Exhaust gas leaves a vacuum pump's valve full of oil mist, at up to 24 m³/h. A hood over the valve must send it up through a mesh pad of 86 x 33 x 14 mm, and hold that pad down on a tray whose top is 23 mm above the valve's deck. The tray is 32.4 x 85.4 mm outside; its two long sides stand on the deck and its ends are open. Take the valve's middle on the deck as datum; the valve is 82 mm long and 16 mm wide. The deck offers two M4 holes, 25 mm to one side and 30 mm either way along. Oil stands 3 to 20 mm over the deck and must find its level inside and out. There is 97 mm of length and 50 mm of height. Oil at 70 °C; 3,000 a year.

Oil itself can seal the hood: walls that stand on the deck, at least 3 mm deep in oil, leave the gas little way but up. So no gasket is needed.

The hood is one cross-shaped blank of 1 mm 304 stainless, laser cut and folded on a brake into a roof and four walls, 35 x 88 mm outside and 37 mm high. The inside of the roof is 36 mm up, which squeezes the 14 mm pad to 13 mm over the tray and keeps it still. The corners are left open, and oil levels out through them; the tray's sides leave the gas below it only 0.3 mm slits there.

Three windows of 20 x 22 mm in the roof pass 24 m³/h at about 5 m/s. One long wall turns out into a 14 mm foot with two 4.5 mm holes, so both screws go in from above, clear of the valve.

CAD program (FreeCAD, mm):

```python
"""Baffle. Roof down: the origin is the middle of the roof's outside, 37 mm above the valve's middle on the deck, and z points down to the deck. Its four walls stand in the oil, so the exhaust leaves through the pad and the roof; oil levels out by the corners."""

import FreeCAD as App
import Part
from FreeCAD import Vector
import math

BAFFLE_W, BAFFLE_L, BAFFLE_H, BAFFLE_T, BAFFLE_FOOT = 34, 87, 37, 1, 14  # a hood over the valve
BAFFLE_HOLES = [(25, y) for y in (-30, 30)]
MESH_WINDOW = (20, 22)
MESH_PITCH = 26


def strip(path, t, width):
    """Sheet bent along a middle line of (x, z), with an inner radius of one thickness."""
    points = [Vector(x, -width / 2, z) for x, z in path]
    across = Vector(0, 1, 0)
    bend = 1.5 * t
    edges, starts, ends = [], [], []
    for offset in (-t / 2, t / 2):
        u = (points[1] - points[0]).normalize()
        last = points[0] + u.cross(across) * offset
        starts.append(last)
        for corner, after in zip(points[1:], points[2:]):
            # square bend from direction u to direction v
            v = (after - corner).normalize()
            centre = corner + (v - u) * bend
            r = bend - offset * u.cross(across).dot(v)
            p1 = centre - v * r
            p2 = centre + (u - v) * (r / math.sqrt(2))
            p3 = centre + u * r
            edges.append(Part.LineSegment(last, p1).toShape())
            edges.append(Part.Arc(p1, p2, p3).toShape())
            last, u = p3, v
        end = points[-1] + u.cross(across) * offset
        edges.append(Part.LineSegment(last, end).toShape())
        ends.append(end)
    edges.append(Part.LineSegment(*starts).toShape())
    edges.append(Part.LineSegment(*ends).toShape())
    profile = Part.Face(Part.Wire(Part.sortEdges(edges)[0]))
    return profile.extrude(Vector(0, width, 0))


def trough(width, height):
    return [(-width / 2, height), (-width / 2, BAFFLE_T / 2), (width / 2, BAFFLE_T / 2), (width / 2, height)]


BAFFLE_SIDES = [*trough(BAFFLE_W, BAFFLE_H)[:-1], *[(BAFFLE_W / 2 + x, BAFFLE_H - BAFFLE_T / 2) for x in (0, BAFFLE_FOOT)]]
BAFFLE_ENDS = trough(BAFFLE_L, BAFFLE_H)


def mesh_windows():
    w, l = MESH_WINDOW
    window = Part.makeBox(w, l, BAFFLE_T, Vector(-w / 2, -l / 2, 0))
    window = window.makeFillet(3, [e for e in window.Edges if e.BoundBox.ZLength > BAFFLE_T / 2])
    return [window.translated(Vector(0, k * MESH_PITCH, 0)) for k in (-1, 0, 1)]


sides = strip(BAFFLE_SIDES, BAFFLE_T, BAFFLE_L - 3 * BAFFLE_T)
ends = strip(BAFFLE_ENDS, BAFFLE_T, BAFFLE_W - 3 * BAFFLE_T).rotated(Vector(0, 0, 0), Vector(0, 0, 1), 90)
baffle = sides.fuse(ends).removeSplitter()
holes = [Part.makeCylinder(4.5 / 2, BAFFLE_H + 2, Vector(x, y, -1)) for x, y in BAFFLE_HOLES]
baffle = baffle.cut(mesh_windows() + holes)

result = baffle.removeSplitter()
Part.show(result)
```
